A drone's operator locks each arm to the body by hand, with gloves on and no tools. Design the ring that does it; 800 a year.

Positions run outward along the arm from the end of the body's stub. The socket carries an M48 x 1.5 outside thread from 0 to 8 mm, then a plain 45.8 mm face up to its mouth at 17. Against that mouth lies the arm's flange, 45.8 mm across, up to 19.5. Beyond it runs the arm's tube, 40 mm across and painted, along which the ring must slide back when it is loose.

The ring has to hold the flange on the mouth against 21 N m of bending, and must not shake loose at 55 to 64 Hz. A 45 x 1.8 mm rubber ring is available as a brake. Expect rain and grit.

What is wanted is a union nut that stays tight at hand torque. I turn it from 6061-T6 tube, with the thread and all inside faces cut on the lathe, then anodise it. Its outside is knurled for gloves, 0.5 mm deep; the program draws it smooth, so the knurl must stand on the drawing.

It is 52 mm across and 22 mm long, from just off the stub to 3 mm beyond the flange. The last 3 mm form a lip with a 41.5 mm bore: it clears the painted tube by about 0.7 mm a side and still bears on the flange.

Behind the thread a relief 49 mm in diameter and 3 mm wide lets the threading tool run out and houses the rubber ring. The gap to the socket's plain face is 1.6 mm, so the 1.8 mm cord is squeezed by 11%. That brakes the collar and keeps out grit that comes from the arm's side.

The wall is thinnest at the relief, 1.5 mm as drawn and 1 mm under the knurl. If the collar alone took the 21 N m there, on a ring of 51 mm outside and 49 mm inside, the stress would be 11 MPa, far below the 240 MPa at which 6061-T6 yields.

The part in OpenSCAD (millimetres):

```openscad
// Collar. Union nut, drawn without its knurl; its lip draws the spigot's flange onto the socket. An O-ring in its relief, greased and squeezed 11%, brakes it on the socket.

$fn = 96;

mouth = 17;
flange_t = 2.5;
thread_d = 48;
shoulder = mouth + flange_t;
collar_d = 52;
collar_start = 0.5;
collar_lip = 3;
collar_lip_d = 41.5;
collar_bore = 46.4;
relief_d = 49;
relief_z = 9;
relief_w = 3;
collar_end = shoulder + collar_lip;

collar_outside = [
    [collar_d / 2 - 0.8, collar_start],
    [collar_d / 2, collar_start + 0.8],
    [collar_d / 2, collar_end - 1.5],
    [collar_d / 2 - 1.5, collar_end]
];
collar_inside = [
    [collar_lip_d / 2, collar_end],
    [collar_lip_d / 2, shoulder],
    [collar_bore / 2, shoulder],
    [collar_bore / 2, relief_z + relief_w],
    [relief_d / 2, relief_z + relief_w],
    [relief_d / 2, relief_z],
    [thread_d / 2, relief_z],
    [thread_d / 2, collar_start + 0.3],
    [thread_d / 2 + 0.3, collar_start]
];

module collar() {
    rotate_extrude()
        polygon(concat(collar_outside, collar_inside));
}

collar();
```
